- Frame of a small motor gearbox, taped to a deck by a 40 × 20 mm pad.
- Datum: middle of the underside; x across, y forward, z up (mm).
- Two cross axles at z 13, y 2.3 and 14.3. On each side their fixed bearings have toothed hubs, 6.2 across, whose lowest teeth need support at z 10.
- The front bearings' flanges end at x ±11.5; the rear ones' start at ±12.3. Both are held by a 1.5 pin at y 8.3, z 9.
- Wheels 19.6 across turn within x ±10. A front bearing carries up to 10 N, up or down.
- A motor carrier rests at z 12.5, y −17.5, on tongues 7.8 wide. Its lips hang outside x ±11.35, down to z 11.3.
- Four M2 nuts, 4 across flats, at x ±9.45, y −14.9 and −20.1, pull up at z 10.2 with 3 N each and must not turn.
- Length up to 60. Indoors. 2,000 a year.

The frame needs a floor, two thin walls and something for the nuts to pull against, all constant along its length. PVC cable trunking has that section, so no mould is needed: it is sawn to 50 mm, milled and drilled.

The 0.8 mm walls fill the space between the bearing flanges. Their tops are milled to z 10 as seats for the hubs. Between the seats a 5 mm ear stands to z 11, which leaves 0.65 to 1.25 mm of PVC above the pin's hole. Levered over the rear hub, 10 N of lift presses there with 20 / (1.5 × 0.8) = 17 MPa.

The walls step inward by 1 mm at z 10.2. Each nut is caught by 0.95 mm, at 3 / (0.95 × 2.3) = 1.4 MPa, and the wall beside its flat stops it turning.

Notches 7.9 mm long and 0.5 mm deep take the carrier's tongues. The floor stays flat over 22.4 mm, enough for the pad.

The part in CadQuery (millimetres):

```python
"""Channel."""

import cadquery as cq

CHANNEL_LENGTH = 50
CHANNEL_INSIDE = 23
WALL = 0.8
STEP_Z = 10.2  # underside of the inward step, where the nuts catch
STEP_IN = 1
RAIL_Z = 13
SEAT_Z = 10  # top of the walls under the bearing gears' pinions
EAR_LENGTH = 5  # the wall stands up to its shoulder between those pinions, for the pin
NOTCH_DEPTH = 0.5  # in each rail, for the tongue of the saddle, which is the motor carrier
NOTCH_CHAMFER = 0.4  # leads the saddle's lip in and clears its bend
WALL_CLIP = 3
CHANNEL_RADIUS = 0.3
MODULE = 0.5
WHEEL = (38, -0.35, 19.6, 17.4)
PINION = (10, 0.35, 6.2, 4.1)  # the bearings' toothed hubs: teeth, profile shift, tip and root diameters
RAIL_PLAY = 0.05  # from a rail's end to the rear bearing's toothed hub
PIN_D = 1.5
PIN_DROP = 4  # below the axles, midway between them
SADDLE_PLAY = 0.05  # to the notches' ends and to both sides of each rail
TONGUE_WIDTH = 7.8  # of the flange where it crosses the rail
LIP_WIDTH = 1.8
LIP_RELIEF_WIDTH = 0.5
AXLE_Z = 13
LAY_Y = 2.3
MOUNT_Y = -17.5
CENTRES = MODULE * ((WHEEL[0] + PINION[0]) / 2 + WHEEL[1] + PINION[1])
PIN_Y, PIN_Z = LAY_Y + CENTRES / 2, AXLE_Z - PIN_DROP
RAIL_END_Y = LAY_Y - PINION[2] / 2 - RAIL_PLAY
CHANNEL_WIDTH = CHANNEL_INSIDE + 2 * WALL
RAIL_OUTSIDE_X = CHANNEL_INSIDE / 2 - STEP_IN + WALL
SHOULDER_Z = STEP_Z + WALL
FLANGE_Z = RAIL_Z - NOTCH_DEPTH
NOTCH_LENGTH = TONGUE_WIDTH + 2 * SADDLE_PLAY


def trunking(half_length):
    """Floor, walls, inward steps and rails of the trunking, drawn as (x, z)."""
    inner, outer = CHANNEL_INSIDE / 2, CHANNEL_WIDTH / 2
    rail, shoulder = inner - STEP_IN, SHOULDER_Z
    side = [(outer, 0), (outer, shoulder), (rail + WALL, shoulder), (rail + WALL, RAIL_Z), (rail, RAIL_Z), (rail, STEP_Z), (inner, STEP_Z), (inner, WALL)]
    body = (
        cq.Workplane("XZ")
        .polyline(side + [(-x, z) for x, z in reversed(side)])
        .close()
        .extrude(half_length, both=True)
    )
    for x, z, radius in [(outer, 0, CHANNEL_RADIUS + WALL), (inner, WALL, CHANNEL_RADIUS), (outer, shoulder, 2 * CHANNEL_RADIUS), (rail + WALL, shoulder, CHANNEL_RADIUS)]:
        body = (
            body.edges("|Y")
            .filter(lambda e: abs(abs(e.Center().x) - x) + abs(e.Center().z - z) < 1e-5)
            .fillet(radius)
        )
    return body


end, ear_from, ear_to = CHANNEL_LENGTH / 2, PIN_Y - EAR_LENGTH / 2, PIN_Y + EAR_LENGTH / 2

# the seats of the bearing gears, the clipped corners, the saddle's notch and the pin's hole
side_cuts = (
    cq.Workplane("YZ")
    .polyline([(RAIL_END_Y, SEAT_Z), (ear_from, SEAT_Z), (ear_from, RAIL_Z), (RAIL_END_Y, RAIL_Z)])
    .close()
    .polyline([(ear_to, SEAT_Z), (end - WALL_CLIP, SEAT_Z), (end, SEAT_Z - WALL_CLIP), (end, RAIL_Z), (ear_to, RAIL_Z)])
    .close()
    .polyline([(-end, RAIL_Z - WALL_CLIP), (WALL_CLIP - end, RAIL_Z), (-end, RAIL_Z)])
    .close()
    .moveTo(MOUNT_Y, FLANGE_Z + NOTCH_DEPTH / 2)
    .rect(NOTCH_LENGTH, NOTCH_DEPTH)
    .moveTo(PIN_Y, PIN_Z)
    .circle(PIN_D / 2)
    .extrude(CHANNEL_WIDTH, both=True)
)

# steps and rails cut away between the ears
ear_gap = cq.Workplane("XY", origin=(0, PIN_Y, SEAT_Z)).box(
    CHANNEL_INSIDE, EAR_LENGTH, RAIL_Z, centered=(True, True, False)
)

# the notch's outer edge, chamfered where the lip passes
lip_chamfers = (
    cq.Workplane("XY", origin=(0, 0, FLANGE_Z))
    .pushPoints([(way * (RAIL_OUTSIDE_X + NOTCH_CHAMFER), MOUNT_Y) for way in (-1, 1)])
    .slot2D(LIP_WIDTH + 2 * LIP_RELIEF_WIDTH + 4 * NOTCH_CHAMFER, 4 * NOTCH_CHAMFER, 90)
    .extrude(-1.5 * NOTCH_CHAMFER, taper=45)
)

result = trunking(end).cut(side_cuts).cut(ear_gap).cut(lip_chamfers)
```
